Two parallel arms of a scissor lift need joining into a stiff frame at their hinge, and the joint must also house the 40 mm hinge pin, which runs right through. From the middle plane, the arms are steel tubes 120 mm deep and 80 mm wide, centred at 185 mm on each side; in one place per machine they are channels 98 mm wide instead. The next arms' bosses start at 242.5 mm. The pin turns in two bought flanged bushes: 44 mm outside, 38 mm long behind a flange 2 mm thick and 53 mm wide, with 0.5 mm of end play wanted. As the lift starts, each end may carry about 120 kN. There are seven in a machine, 21,000 a year.

One heavy tube through both arms serves as spacer, stiffener and bearing housing. It is S355, 60 mm outside and 480 mm long, sawn to length and welded to the arms. Each end stands 15 mm proud of its arm, or 6 mm of the wider channel, which leaves room for the bead. With the 2 mm flange, that leaves the 0.5 mm of play to the next boss.

The middle of each bush lies 221 mm out, almost in line with the arm's outer wall, so the load hardly bends the tube. On the bush, 120 kN over 40 × 38 mm is 79 MPa.

The seats are 44 mm in diameter and 42 mm deep, with 8 mm of wall round them. Welding would pull finished seats out of line, so both are reamed together afterwards. Between them the bore is 42 mm, which clears the pin by 1 mm all round.

The model, in CadQuery:

```python
"""Cross tube."""

import cadquery as cq

BOSS = 60
SEAT = 44
SEAT_L = 42
TUBE_BORE = 42
BOSS_MID = 240

floor = BOSS_MID - SEAT_L
half = [(TUBE_BORE / 2, floor - 0.55), (SEAT / 2, floor), (SEAT / 2, BOSS_MID), (BOSS / 2, BOSS_MID)]  # a bush seat ends in the drill's cone
tube = (
    cq.Workplane("XZ")
    .polyline(half + [(r, -z) for r, z in reversed(half)])
    .close()
    .revolve(360, (0, 0), (0, 1))
)

result = tube
```
